- Job: one of two upright walls that join a driverless vehicle's front plate to its bulkhead and carry the steered drive between them.
- Datum: x back from the vehicle's front face, z up from the floor.
- Front plate at x 11, up to z 203; bulkhead at x 513; a rail lies on top at z 995. The wall starts at z 40.
- A ledge on the inner face, x 55 to 485 with its top at z 376, brings in about 5 kN from the drive.
- A controller plate fixes at x 36 and 304, z 268, 500 and 775.
- The front panel hooks on at x 26, z 300, 680 and 940.
- Cables cross at x 130 to 425, z 840 to 950; a 17 mm hose at x 162, z 441; thin leads at x 100, z 580; a bundle 40 mm across at x 296, z 125.
- One shape should serve both sides.
- 80 a year, indoors.

The wall is a flat S355 plate, 502 × 955 × 9.5 mm, laser-cut and welded in. Flat plate needs no tooling, and one outline serves both sides, standing the same way round in each.

The 5 kN enters at z 376, so I keep the plate whole from the floor edge up to z 420, apart from a 50 mm hole for the lead bundle and the small fixing holes. Above that, strength matters less and the openings can be generous: 200 × 320 mm for the hose and thin leads, and 320 × 135 mm for the harness. Both have 30 mm corner radii, which edge trim can follow. A band 90 mm high remains between them.

At 9.5 mm, the plate gives the six M6 controller screws 8 mm of engaged thread, 1.3 diameters, with no nuts to reach behind. The same thickness seats three 8 mm press-fit pins, on which the front panel hooks. A laser-cut hole is too rough to hold them, so these three are cut at 7 mm, then drilled and reamed to 8 H7.

CAD program (CadQuery, mm):

```python
"""Centre wall, drawn flat: x is the brief's x, y is the brief's z, and the thickness grows along the program's z."""

import cadquery as cq

SHEET = 1.9
T10 = 9.53
T13 = 12.7
T19 = 19.05
BODY_H = 1010
GROUND = 40
NOSE = SHEET + T10
TOP_Z = BODY_H - SHEET
WALL_TOP = TOP_Z - T13
MAST_X = 545
MOUNT_X = MAST_X - T19
BULK_X = MOUNT_X - T13
HARNESS_WINDOW = (110, 430, 830, 965)
HOSE_WINDOW = (80, 280, 420, 740)
WAY_D = 50
WAY_X = 296
WINDOW_R = 30
WHEEL_D = 250
WHEEL_Z = WHEEL_D / 2
RIB_PIN = (8, 28)
RIB_PIN_X = 26
RIB_PIN_Z = (300, 680, 940)
POWER_SCREWS = [(x, z) for x in (36, 304) for z in (268, 500, 775)]


def window(a0, a1, b0, b1, r):
    return (
        cq.Workplane("XY")
        .center((a0 + a1) / 2, (b0 + b1) / 2)
        .rect(a1 - a0, b1 - b0)
        .extrude(T10)
        .edges("|Z")
        .fillet(r)
    )


wall = (
    cq.Workplane("XY")
    .moveTo((NOSE + BULK_X) / 2, (GROUND + WALL_TOP) / 2)
    .rect(BULK_X - NOSE, WALL_TOP - GROUND)
    .pushPoints([(WAY_X, WHEEL_Z)])
    .circle(WAY_D / 2)
    .pushPoints(POWER_SCREWS)
    .circle(6 / 2)
    .pushPoints([(RIB_PIN_X, z) for z in RIB_PIN_Z])
    .circle(RIB_PIN[0] / 2)
    .extrude(T10)
    .cut(window(*HARNESS_WINDOW, WINDOW_R))
    .cut(window(*HOSE_WINDOW, WINDOW_R))
)

result = wall
```
